- Locks a cord tensioner once it is set, so that launch vibration can't shift it.
- Datum: the lid's top (z = 0), and y across the satellite; mm. The part fills a notch in the cover that is 10 wide, 7 high, closed at y -6.5 and open at y 17.5. Its two closed corners have a radius of 1.5.
- To be gripped: the tongue of a steel slider, 3 wide, centred on y 0.9, its top at z 2. It comes in from one side and ends 0.5 short of the notch's centreline.
- Two cords cross underneath, between 2.6 and 5.9 either side of y = 0, up to z 2.8. They must stay free, because springs keep them tight.
- Lid: M2 threads at y -2 and y 13, on the notch's centreline.
- The top should end level with the cover.
- 2 a year.

The clamp must press hard on one small tongue and touch neither cord beside it. I mill it from 7075 as a bar 9.8 × 23.9 × 7, which leaves 0.1 at the notch's walls.

It stands on two places only. At the back a 2 mm heel rests on the lid. In front a pad 3 wide comes down to z 2 on the tongue. Everywhere else the underside is at least 0.3 clear, so the screws' force can't go astray.

The screw at y -2 lies just beyond the pad. With the heel as the far support, at y 16.5, the tongue gets about 1.2 times that screw's force and a fifth of the other's. The tongue ends 0.5 short of the screws' line, but the heel keeps the bar from rolling: with both screws equally tight, its load need only move 1.2 to the other side, and it has 4.9.

Between its front end and y 9 the bar is hollowed to a height of 4, which gives the cords 1.2 of air. That leaves 3 mm of metal above, enough for the M2 countersinks. The heads end flush with the cover.

CAD program (CadQuery, mm):

```python
"""Cord clamp. The inset of the top cover, which locks the cords' setting. It stands on a heel and on the slider's tongue alone, and bridges the cords, so that they follow their springs."""

import cadquery as cq

CLEAR = {2: 2.4, 2.5: 2.9, 3: 3.4}
SUNK_HEAD = 2.24  # ISO 10642: head over thread
PLAY = 0.1
CORNER_R = 1.5
COVER_H = 7
COVER_BACK = 17.5
INSET_W = 10
INSET_FRONT = -6.5
INSET_SCREW_Y = (-2, 13)
TONGUE, TONGUE_Y = (6.5, 3, 2), 0.9
CLAMP_GAP, CLAMP_HEEL, CLAMP_BRIDGE = 0.3, 2, (9, 4)  # the bridge over the cords: its end in y, and its clear height
UP = (True, True, False)
BACK_UP = (True, False, False)


def sunk(d):
    """Hole and countersink diameter for an ISO 10642 screw."""
    return dict(diameter=CLEAR[d], cskDiameter=SUNK_HEAD * d, cskAngle=90)


INSET_L = COVER_BACK - INSET_FRONT

front = cq.Workplane("XY", origin=(0, INSET_FRONT, 0))
gap = front.box(INSET_W, INSET_L - CLAMP_HEEL, CLAMP_GAP, centered=BACK_UP)
bridge = front.box(INSET_W, CLAMP_BRIDGE[0] - INSET_FRONT, CLAMP_BRIDGE[1], centered=BACK_UP)
tongue_pad = cq.Workplane("XY", origin=(0, TONGUE_Y, TONGUE[2])).box(
    INSET_W - 2 * PLAY, TONGUE[1], CLAMP_BRIDGE[1] - TONGUE[2], centered=UP
)

clamp = (
    cq.Workplane("XY", origin=(0, INSET_FRONT + PLAY, 0))
    .box(INSET_W - 2 * PLAY, INSET_L - PLAY, COVER_H, centered=BACK_UP)
    .edges("|Z").edges("<Y").fillet(CORNER_R)
    .cut(gap)
    .cut(bridge)
    .union(tongue_pad)
    .faces(">Z").workplane(origin=(0, 0, COVER_H))
    .pushPoints([(0, y) for y in INSET_SCREW_Y])
    .cskHole(**sunk(2))
)

result = clamp
```
